Outermost on each end of a ball guide's carriage, this part backs a 1 mm rubber wiper and spreads the pull of two M3 screws. From the midpoint between the two ball rows, the screws lie 8.5 mm to each side and 2 mm down, inside hollow dowels of 5 mm whose ends stop the part when the wiper is squeezed by 0.2 mm; the steel tracks are 24 mm to each side, the channel's floor is 7 mm below, and at one end of the carriage a screw nut's flange lies 4 mm above over the middle 26 mm, its corners rising away beyond that. It runs in greasy air inside a clean-room machine, and with two to a module the need is 3,000 a year.

The plate must stay flat between two screws and press the rubber evenly, close to the tracks. Stainless 304 sheet does that without a coating, if it is thick enough; it is laser-cut and tumbled.

The sheet is 2.5 mm thick. Rubber of about 5 MPa, squeezed by a fifth, presses with 1 MPa, or 11 N on each millimetre of the plate's length. Each end reaches 14.5 mm past its screw, and in 1.5 mm sheet it would spring back by about 11 × 14.5⁴ / (8 × 200,000 × 3.1) = 0.1 mm, so only half the squeeze would be left at the tracks. At 2.5 mm the ends give 0.02 mm, and the 20 mm screws still hold in 3.5 mm of thread.

It is 46 mm wide, which leaves 1 mm to each track, and its lower edge is 1 mm above the floor. The top is at 5 mm over the outer parts, to back the wiper there, and dips to 3.6 mm in the middle, where it clears the nut's flange by 0.4 mm.

The 3.4 mm holes are smaller than the dowels' 5 mm, so the plate lands on the dowels' ends. The screws then clamp metal on metal, and the rubber's squeeze is set by length and not by torque. Only one end has the flange, but one shape serves both.

CAD program (FreeCAD, mm):

```python
"""End plate."""

import math

import FreeCAD as App
import Part
from FreeCAD import Vector

CLEAR = {3: 3.4, 4: 4.5}
ROW_Y = 23.5
TURN_R = 4
GUIDE_GAP = 1  # between carriage and track
RETURN_Y = ROW_Y - 2 * TURN_R
RETURN_Z = (-6, 3.6, 5)
RETURN_SCREW = (8.5, -2)
END_PLATE_T = 2.5  # keeps the ends, beyond the screws, from springing back off the rubber


def both(half):
    """A whole outline from its half at positive first coordinates."""
    return [*half, *((-a, *rest) for a, *rest in reversed(half))]


def outline(corners):
    """A polygon as a face; a corner's third number is its radius."""
    points = [Vector(a, b, 0) for a, b, radius in corners]
    arcs = []
    for i, (a, b, radius) in enumerate(corners):
        corner = points[i]
        back = (points[i - 1] - corner).normalize()
        ahead = (points[(i + 1) % len(points)] - corner).normalize()
        half_angle = back.getAngle(ahead) / 2
        reach = radius / math.tan(half_angle)
        inward = (back + ahead).normalize()
        middle = corner + inward * (radius / math.sin(half_angle) - radius)
        arcs.append((corner + back * reach, middle, corner + ahead * reach))

    edges = []
    for i, (start, middle, end) in enumerate(arcs):
        edges.append(Part.Arc(start, middle, end).toShape())
        edges.append(Part.LineSegment(end, arcs[(i + 1) % len(arcs)][0]).toShape())
    return Part.Face(Part.Wire(edges))


KEEL_Y = ROW_Y - GUIDE_GAP / 2
RETURN_SCREWS = [(s * RETURN_SCREW[0], RETURN_SCREW[1]) for s in (-1, 1)]


def return_section(side):
    """The plate's outline, about the midpoint between the ball rows, with y up; it dips in the middle to clear the nut's flange."""
    low, middle, high = RETURN_Z
    return both([(side, low, 1), (side, high, 1), (RETURN_Y + 1, high, 1), (RETURN_Y - 2, middle, 1)])


plate = outline(return_section(KEEL_Y)).extrude(Vector(0, 0, END_PLATE_T))
for x, y in RETURN_SCREWS:
    plate = plate.cut(Part.makeCylinder(CLEAR[3] / 2, END_PLATE_T, Vector(x, y, 0)))

result = plate
Part.show(result)
```
